At the end of a toy's battery bay, this piece joins the plus pole of one AA cell to the minus pole of the next, and carries 0.5 A, or 1.7 A as the motor starts. From the bay's floor and the middle between the cells, their axes lie 7.25 mm up and 7.75 mm to either side. It stands in a slot 14.8 mm deep, which narrows from 28.1 mm wide and 0.86 mm thick at its mouth to 27.7 mm and 0.45 mm at the bay's floor. Below each cell the 1.5 mm floor has an opening 3.8 mm wide and 1 mm the other way, and the space behind it is free. The plus pole is 5.1 mm across and 1.2 mm proud; on the minus side a coil spring of 5.5 mm outside diameter and 0.55 mm wire is welded on and pushes with 5.5 N. Changing cells must not pull the piece out. Each toy has two, so 400,000 a year.

The slot backs the plate against the spring's 5.5 N, so it can be thin: mild steel DC01, 0.4 mm thick, which is cheap to stamp and easy to weld the spring to. Nickel plating keeps the contact faces from rusting.

The plate is 27.5 mm wide and 14.4 mm high and drops into the slot with a little play. A pip, 1 mm high and 1.8 mm across its top, is embossed on each cell's axis. One meets the plus pole at a definite spot. The other is 3.8 mm across its foot and centres the spring, whose bore is 4.4 mm. As the pips are alike, the plate doesn't care which cell is which way round.

Two tags, 3.2 mm wide, pass through the openings in the floor and are folded over behind it. They hold the plate when cells are pulled out, without a screw or glue.

The model, in FreeCAD:

```python
"""Bridge contact."""

import math
import FreeCAD as App
import Part
from FreeCAD import Vector

THIN_WALL = 1.5
GAP = 0.1
CELL_D = 14.3
CELL_PITCH = 15.5
BAY_FLOOR = 11.3
CELL_Z = BAY_FLOOR + GAP + CELL_D / 2
CONTACT_T, CONTACT_W, CONTACT_H, TAG_W, TAG_L, PIP_D, PIP_H = 0.4, 12, 14.4, 3.2, 5.6, 1.8, 1
TAG_BEND_R = 0.4  # each contact's tags pass the bay's floor, and are folded over behind it

BRIDGE_CELLS = (-CELL_PITCH / 2, CELL_PITCH / 2)
PIP_Y = CELL_Z - BAY_FLOOR
TAG_NECK = THIN_WALL - TAG_BEND_R + 0.02  # down to the fold
TAG_LEG = TAG_L - TAG_NECK - math.pi / 2 * (TAG_BEND_R + CONTACT_T / 2)
CORNER_R = 1
ROOT_R = 0.5


def folded_tag(x):
    """A tag's side profile, from the plate's edge round the fold and up the leg, extruded across its width."""
    left = x - TAG_W / 2
    fold_z = CONTACT_T + TAG_BEND_R
    top = fold_z + TAG_LEG
    outer, inner = TAG_BEND_R + CONTACT_T, TAG_BEND_R

    def at(y, z):
        return Vector(left, y, z)

    def bend(r):
        s = r * math.sqrt(0.5)
        return Part.Arc(at(-TAG_NECK, fold_z - r), at(-TAG_NECK - s, fold_z - s), at(-TAG_NECK - r, fold_z)).toShape()

    def line(a, b):
        return Part.LineSegment(a, b).toShape()

    edges = [
        line(at(0, 0), at(-TAG_NECK, 0)),
        bend(outer),
        line(at(-TAG_NECK - outer, fold_z), at(-TAG_NECK - outer, top)),
        line(at(-TAG_NECK - outer, top), at(-TAG_NECK - inner, top)),
        line(at(-TAG_NECK - inner, top), at(-TAG_NECK - inner, fold_z)),
        bend(inner),
        line(at(-TAG_NECK, CONTACT_T), at(0, CONTACT_T)),
        line(at(0, CONTACT_T), at(0, 0)),
    ]
    return Part.Face(Part.Wire(edges)).extrude(Vector(TAG_W, 0, 0))


def upright_edges(shape):
    """The edges that run through the plate's thickness."""
    return [e for e in shape.Edges if abs(e.CenterOfMass.z - CONTACT_T / 2) < 1e-3 and abs(e.Length - CONTACT_T) < 1e-3]


left, right = BRIDGE_CELLS[0] - CONTACT_W / 2, BRIDGE_CELLS[-1] + CONTACT_W / 2
plate = Part.makeBox(right - left, CONTACT_H, CONTACT_T, Vector(left, 0, 0))
plate = plate.multiFuse([folded_tag(x) for x in BRIDGE_CELLS]).removeSplitter()

roots = [e for e in upright_edges(plate)
         if abs(e.CenterOfMass.y) < 1e-3 and abs(e.CenterOfMass.x) < CELL_PITCH / 2 + TAG_W]
plate = plate.makeFillet(ROOT_R, roots)
corners = [e for e in upright_edges(plate) if abs(abs(e.CenterOfMass.x) - right) < 1e-3]
plate = plate.makeFillet(CORNER_R, corners)

# Each pip meets a cell's plus pole, or centres its spring.
pips = [Part.makeCone(PIP_D / 2 + PIP_H, PIP_D / 2, PIP_H, Vector(x, PIP_Y, CONTACT_T)) for x in BRIDGE_CELLS]
hollows = [Part.makeCone(PIP_D / 2 + PIP_H, PIP_D / 2, PIP_H, Vector(x, PIP_Y, 0)) for x in BRIDGE_CELLS]
plate = plate.multiFuse(pips).removeSplitter()
for hollow in hollows:
    plate = plate.cut(hollow)

result = plate.removeSplitter()
Part.show(result)
```
